Four rod pivots in a robot's linkage each have two 6002 bearings, 15 x 32 x 9 mm, on a 14.99 mm pin. A nut on the pin's end clamps the inner rings with about 4 kN. Two gaps on each pin need filling so that this force passes through:

- 5 mm between the aluminium link's face and the first inner ring. The link's bore is 16 mm with a 0.5 mm chamfer, and its alloy yields at about 165 MPa. The opening round the pin here is 27 mm.
- 5 mm between the two inner rings. The outer rings are held 5 mm apart by another piece.

An inner ring's face ends at about 20.4 mm diameter, and nothing may touch the seal beyond it. Pivots swing slowly and reverse. 3,200 pieces a year.

Both gaps are 5 mm, so one spacer does for both and the fitter can't mix them up. Its length has to match the piece between the outer rings, or the nut would load the balls sideways.

The outside is 20 mm: as much bearing face as the inner ring allows without reaching the seal. The bore is 15.2 mm, which slides over the pin easily, since the clamped faces hold the spacer and not its bore.

The weak side is the aluminium. After the chamfers, contact runs only from 17 to 19 mm diameter, or 57 mm². At 4 kN that is 71 MPa, under half the alloy's yield, but the nut must not be tightened much further.

C45 is far stronger than the aluminium it bears on. At 3,200 a year, tube on a bar-fed lathe gives bore, faces and chamfers in one clamping. The finish is blackening, which adds almost nothing to the length.

CAD program (CadQuery, mm):

```python
"""Rod inner spacer."""

import cadquery as cq

LEAD = 0.5  # lead-in chamfer of seats, bores and shaft ends
bore = 15  # 6002
spacer = 5

result = (
    cq.Workplane("XY")
    .circle((bore + 5) / 2)
    .circle((bore + 0.2) / 2)
    .extrude(spacer)
    .edges("%CIRCLE")
    .chamfer(LEAD)
)
```
